Behind the roll axis of a robot's forearm, a drum 200 mm across is open at the rear by 166 mm, and leads that run inside must be kept from knocks and curious fingers. Seen from the axis and the drum's rear face, six M4 threads, 9 mm deep, lie on a 180 mm circle, the first level with the axis. A bent sheet 64 mm wide hangs 7 mm behind the face and overlaps its top, so whatever closes the drum has to pass under it; no load acts beyond a knock, and 400 are needed a year.

Nothing here needs shape, only cover, so a flat disc is enough. It is laser-cut from DC01 steel, 3 mm thick, and painted black. That thickness resists a knock across the 166 mm opening and leaves 4 mm under the hanging sheet.

The disc is 190 mm across. It overlaps the opening by 12 mm all round and stays 5 mm inside the drum's edge, so that edge remains visible and a small offset doesn't show.

Six 4.5 mm holes match the threads and keep 2.75 mm of metal to the rim. The cap screws' heads reach the full 7 mm, but the two nearest the top lie 45 mm to either side of the middle, clear of the 64 mm sheet.

The model, in CadQuery:

```python
"""Drum rear plate, centred on the roll axis. Its outer face, under the screws' heads, is z = 0; the drum's rear face is at z = 3."""

import cadquery as cq

REAR_PLATE = (190, 3)
REAR_PLATE_BOLTS = (6, 90)  # count, radius
REAR_PLATE_HOLE = 4.5  # M4 clearance

result = (
    cq.Workplane("XY")
    .circle(REAR_PLATE[0] / 2)
    .extrude(REAR_PLATE[1])
    .faces(">Z")
    .workplane(origin=(0, 0, REAR_PLATE[1]))
    .polarArray(REAR_PLATE_BOLTS[1], 0, 360, REAR_PLATE_BOLTS[0])
    .hole(REAR_PLATE_HOLE)
)
```
